- Fixed half of a clamp that holds a lens plate on a tilt head. 1,500 a year.
- Datum: middle of the hub's flat top; x across, y along the lens, z up. The top is 19.8 by 39 mm inside its chamfers, with M5 threads at y = ±9 for countersunk screws 16 mm long that must reach 7 mm in.
- Plate: 38 mm wide, 85 mm long, 45 degree flanks above a 1.5 mm edge. Screw heads 5.5 mm across hang 1.8 mm below it, 37 mm either side of its middle. They must allow 25 mm of slide in all, then stop it.
- The jaw on the −x side opens 5 mm and shuts 1.5 mm past the plate. It has 4 mm guide pins at y = ±15, z = 5, with tips at x = −1.5 when gripping, and 3.2 mm springs at y = ±25, z = 2.75. Its two tongues lie between z = 5.7 and 8.8, from y = ±10.7 out to the ends, and reach in to x = −14.5 when gripping. The pins sit in blocks under the tongues, as far in, down to z = 1.4 and out to y = ±19.3.
- An M6 stud at y = 0, z = 4.5 pulls the jaw with 1,400 N.
- Lens: 200 N, 68 mm above the datum, in any direction.

The body is 6061-T6, milled from flat bar with the underside first, then drilled in a jig and anodised. It is 72 mm long and 45.5 mm wide.

The floor is at z = 9. That lets the M5 screws reach 7.3 mm into the hub, with their heads sunk 0.3 mm so the plate sits flat. Sideways, the lens pulls 200 × 68 / 9.9 = 1,400 N, shared by the two screws. One fixed lip, 4 mm high with a 45 degree flank, draws the plate down.

Channels 2.2 mm deep start 18 mm from the middle. The hanging heads meet their ends after 37 − 2.75 − 18 = 16.25 mm each way.

The M6 thread is 11.5 mm deep. The guide holes are 4.1 mm wide, which takes up pitch error between jaw and body. They run in to x = 1, clear of the tips with the jaw fully shut, and still hold 6 mm of each pin when it is wide open. Spring holes 12 mm deep keep the long springs straight.

The part in FreeCAD (millimetres):

```python
"""Clamp body."""

import FreeCAD as App
import Part
from FreeCAD import Vector
from math import copysign, radians, tan

DOVE_W = 38
DOVE_LAND = 1.5
PITCH = {3: 0.5, 4: 0.7, 5: 0.8, 6: 1, 8: 1.25}
EDGE = 0.4
POINT_SLOPE = tan(radians(20))  # of a 140 degree drill
CLAMP_L, CLAMP_X, BODY_X, JAW_X, CLAMP_CORNER, CLAMP_EDGE = 72, 25.5, 20, 21.5, 3, 2
RIM_H, RIM_W, FLOOR_Z, LIP_H, LIP_REACH = 1, 3, 9, 4, 1.8
TONGUE_T = 3.5
STEP_X = 12.5
CHANNEL_X, CHANNEL_W, CHANNEL_DEPTH = 1.5, 13, 2.2
CHANNEL_Y = 18
RECESS_R = 2.2
GUIDE_D, GUIDE_L, GUIDE_Y, GUIDE_Z, GUIDE_W, GUIDE_FLOOR, GUIDE_PLAY = 4, 24, 15, 5, 9, 1.2, 0.1  # two greased pins in blocks under the tongues guide the jaw and hold it down
MOUNT_Y = 9
MOUNT_HOLE_D = 5.5
MOUNT_HEAD_D = 11.2
MOUNT_SUNK = 0.3
STUD_M = 6
STUD_Z = 4.5
STUD_IN = 10
SPRING_Y = 25
SPRING_HOLE_D = 3.5
SPRING_IN_BODY = 12
STUD_DEPTH = STUD_IN + 1.5 * PITCH[STUD_M]
LIP_X, ROOT_X = DOVE_W / 2 - LIP_REACH, DOVE_W / 2 + DOVE_LAND
BODY_W, BODY_MIDDLE = CLAMP_X + BODY_X, (CLAMP_X - BODY_X) / 2
STEP_Z, CLAMP_TOP = FLOOR_Z - TONGUE_T, FLOOR_Z + LIP_H
JAW_GAP, LUG_Y, BLOCK_Y = JAW_X - BODY_X, GUIDE_Y - GUIDE_W / 2, GUIDE_Y + GUIDE_W / 2
GUIDE_DRILL_D, GUIDE_DEPTH = GUIDE_D - 0.2, GUIDE_L - CLAMP_X + STEP_X + JAW_GAP + 1
SPRING_Z = STEP_Z / 2
X_AXIS = Vector(1, 0, 0)


def pair(y, x=0, z=0):
    return [Vector(x, -y, z), Vector(x, y, z)]


def round_upright(solid, radius):
    """Fillet the upright edges of a prism."""
    edges = [e for e in solid.Edges if abs(e.tangentAt(e.FirstParameter).z) > 0.99]
    return solid.makeFillet(radius, edges)


def block(length, width, height, base, radius):
    """A box with rounded upright edges, centred on base in x and y."""
    corner = base - Vector(length / 2, width / 2, 0)
    return round_upright(Part.makeBox(length, width, height, corner), radius)


def drilled(d, depth):
    """A blind hole from x = 0 along +x, with the point of a 140 degree drill."""
    hole = Part.makeCylinder(d / 2, depth, Vector(0, 0, 0), X_AXIS)
    point = Part.makeCone(d / 2, 0, d / 2 * POINT_SLOPE, Vector(depth, 0, 0), X_AXIS)
    return hole.fuse(point)


def tapped(m, depth):
    """A blind metric thread, drilled two pitches deeper."""
    thread = Part.makeCylinder(m / 2, depth, Vector(0, 0, 0), X_AXIS)
    return thread.fuse(drilled(m - PITCH[m], depth + 2 * PITCH[m]))


def dovetail_way():
    """The room between the clamp's lips, across the clamp; each lip has a lead-in."""
    side = [(ROOT_X, FLOOR_Z), (LIP_X, FLOOR_Z + ROOT_X - LIP_X), (LIP_X, CLAMP_TOP - EDGE), (LIP_X + EDGE, CLAMP_TOP)]
    outline = side + [(-x, z) for x, z in reversed(side)]
    points = [Vector(x, -CLAMP_L, z) for x, z in outline]
    return Part.Face(Part.makePolygon(points + points[:1])).extrude(Vector(0, 2 * CLAMP_L, 0))


def recess(mouth, back, y0, y1, floor):
    """A recess in the side of body or jaw. Its mouth is rounded like its back, so that the two mesh until the jaw's gap is shut."""
    lip = 3 * RECESS_R
    outside = mouth + copysign(lip, mouth - back)
    outline = [(back, y0), (back, y1), (mouth, y1), (mouth, y1 + lip), (outside, y1 + lip), (outside, y0 - lip), (mouth, y0 - lip), (mouth, y0)]
    points = [Vector(x, y, floor) for x, y in outline]
    prism = Part.Face(Part.makePolygon(points + points[:1])).extrude(Vector(0, 0, FLOOR_Z))
    return round_upright(prism, RECESS_R)


def body_recesses():
    """Room for the jaw's tongues and for the blocks under them, on both sides of the lug for the stud, each with its floor."""
    spans = [(LUG_Y, CLAMP_L / 2 + 2 * RECESS_R, STEP_Z), (LUG_Y, BLOCK_Y, GUIDE_FLOOR)]
    return [recess(-BODY_X, -STEP_X, *ends, z) for y0, y1, z in spans for ends in ((y0, y1), (-y1, -y0))]


def channels():
    """The relief for a stop screw's head, at both ends."""
    return [
        block(CHANNEL_W, CLAMP_L / 2, CHANNEL_DEPTH, p, RECESS_R)
        for p in pair(CHANNEL_Y + CLAMP_L / 4, CHANNEL_X, FLOOR_Z - CHANNEL_DEPTH)
    ]


def underside_pocket():
    return block(BODY_W - 2 * RIM_W, CLAMP_L - 2 * RIM_W, RIM_H, Vector(BODY_MIDDLE, 0, -RIM_H), CLAMP_CORNER + 0.5)


body = block(BODY_W, CLAMP_L, RIM_H + CLAMP_TOP, Vector(BODY_MIDDLE, 0, -RIM_H), CLAMP_CORNER)
body = body.makeFillet(CLAMP_EDGE, [e for e in body.Edges if e.CenterOfMass.z < 0])
body = body.cut(underside_pocket()).cut(dovetail_way())
body = body.cut(Part.makeBox(2 * CLAMP_X, CLAMP_L, LIP_H, Vector(-2 * CLAMP_X, -CLAMP_L / 2, FLOOR_Z)))
for room in body_recesses() + channels():
    body = body.cut(room)
head_r = MOUNT_HEAD_D / 2 + MOUNT_SUNK
for p in pair(MOUNT_Y):
    body = body.cut(Part.makeCylinder(MOUNT_HOLE_D / 2, RIM_H + FLOOR_Z, p - Vector(0, 0, RIM_H)))
    body = body.cut(Part.makeCone(0, head_r, head_r, p + Vector(0, 0, FLOOR_Z - head_r)))
body = body.cut(tapped(STUD_M, STUD_DEPTH).translated(Vector(-BODY_X, 0, STUD_Z)))
for p in pair(SPRING_Y, -BODY_X, SPRING_Z):
    body = body.cut(drilled(SPRING_HOLE_D, SPRING_IN_BODY).translated(p))
for p in pair(GUIDE_Y, -STEP_X, GUIDE_Z):
    body = body.cut(Part.makeCylinder((GUIDE_D + GUIDE_PLAY) / 2, GUIDE_DEPTH, p, X_AXIS))
    body = body.cut(drilled(GUIDE_DRILL_D, GUIDE_DEPTH).translated(p))

result = body.removeSplitter()
Part.show(result)
```
